At deck height a dark band runs round a white laboratory cabinet 2,050 mm wide and 1,230 deep, and this part is its right side, including two corners of 25 mm radius. It fills the height from 809 to 900 mm above the ground, between a lower and an upper side cover, and meets the front band 95 mm and the rear band 39 mm in from the cabinet's right face. A frame beam's underside lies at 810.5, with M4 screws coming up 50 mm in from that face and 150, 590 and 1,030 back from the front, shared with the lower cover's flange; the 9.5 mm thick deck fills the top of the space to within 2 mm of the outer faces. People brush against it and wipe it with ethanol, and 40 are made a year.

The deck leaves no room for a fixing along the top edge, so the band is held from below only.

A 62 mm flange folds in at the bottom and fits the 1.5 mm between the lower cover and the beam. Three screws clamp both covers' flanges at once. Their holes are 5.2 mm for M4, so the band can be lined up on a welded frame. The flange is 960 mm long and stops short of the round corners.

The top edge stays plain. The deck's edge stands 0.5 mm behind the sheet and stops it from being pushed in, so no second flange is missed.

The material is 1.5 mm DC01 steel, laser cut, with a black powder coat that stands wiping. The wall is 91 mm high and wraps 95 mm round the front and 38 round the rear in one piece, which keeps seams off the corners. Their 25 mm radius is rolled or bent in steps.

The part in FreeCAD (millimetres):

```python
"""Right band. The origin is on the ground under the cabinet's front left corner; x runs to the right and y to the back."""

import FreeCAD as App
import Part
from FreeCAD import Vector

W, D = 2050, 1230
T = 1.5  # covers and doors, bent at an inside radius of one thickness
CORNER, CORNER_R = 95, 25  # the side covers wrap this far round the front
REAR_LAP = 38  # and this far round the back
LOOSE_M4 = 5.2  # lets a cover be set on the welded frame
Z_DECK, SKIN, PLATE = 900, 1.5, 8  # stainless skin on an aluminium plate
Z_PLATE = Z_DECK - SKIN - PLATE
TUBE = 40
BEAM = 80
INSET = 30
HALF = TUBE / 2
Z_BEAM = Z_PLATE - BEAM
Z_BAND = Z_BEAM - T
DOWN, LEFT, RIGHT = Vector(0, 0, -1), Vector(-1, 0, 0), Vector(1, 0, 0)
FRONT, BACK = Vector(0, -1, 0), Vector(0, 1, 0)
SIDE_YS = [150, 590, 1030]
SKIRT_SCREWS = [Vector(INSET + HALF, y, Z_BAND - T) for y in SIDE_YS]


def drill(shape, places, d, depth=18):
    return shape.cut([Part.makeCylinder(d / 2, depth, place) for place in places])


def quarter(centre, r, start, end):
    """A quarter circle between two square directions from its centre."""
    middle = (start + end).normalize()
    return Part.Arc(centre + start * r, centre + middle * r, centre + end * r).toShape()


def side_wall(z0, z1):
    """The left wall with its two round corners."""
    r = CORNER_R
    front, rear = Vector(r, r, z0), Vector(r, D - r, z0)
    plan = Part.Wire([
        Part.makeLine(Vector(CORNER, 0, z0), Vector(r, 0, z0)),
        quarter(front, r, FRONT, LEFT),
        Part.makeLine(Vector(0, r, z0), Vector(0, D - r, z0)),
        quarter(rear, r, LEFT, BACK),
        Part.makePolygon([Vector(r, D, z0), Vector(REAR_LAP, D, z0), Vector(REAR_LAP, D - T, z0), Vector(r, D - T, z0)]),
        quarter(rear, r - T, BACK, LEFT),
        Part.makeLine(Vector(T, D - r, z0), Vector(T, r, z0)),
        quarter(front, r - T, LEFT, FRONT),
        Part.makePolygon([Vector(r, T, z0), Vector(CORNER, T, z0), Vector(CORNER, 0, z0)]),
    ])
    return Part.Face(plan).extrude(Vector(0, 0, z1 - z0))


def side_flange(wall, z, depth):
    """Folds the lower edge square, with a relief at each end."""
    length = SIDE_YS[2] - SIDE_YS[0] + 80
    y = SIDE_YS[1] - length / 2
    relief = Part.makeBox(T, length + 4 * T, 2 * T, Vector(0, y - 2 * T, z))
    centre = Vector(2 * T, y, z + 2 * T)
    section = Part.Wire([
        quarter(centre, 2 * T, LEFT, DOWN),
        Part.makePolygon([Vector(2 * T, y, z), Vector(depth, y, z), Vector(depth, y, z + T), Vector(2 * T, y, z + T)]),
        quarter(centre, T, DOWN, LEFT),
        Part.makeLine(Vector(T, y, z + 2 * T), Vector(0, y, z + 2 * T)),
    ])
    fold = Part.Face(section).extrude(Vector(0, length, 0))
    return wall.cut(relief).fuse(fold).removeSplitter()


def make_left_band():
    band = side_wall(Z_BAND, Z_DECK)
    band = side_flange(band, Z_BAND, 62)
    return drill(band, SKIRT_SCREWS, LOOSE_M4)


result = make_left_band().mirror(Vector(W / 2, 0, 0), RIGHT)
Part.show(result)
```
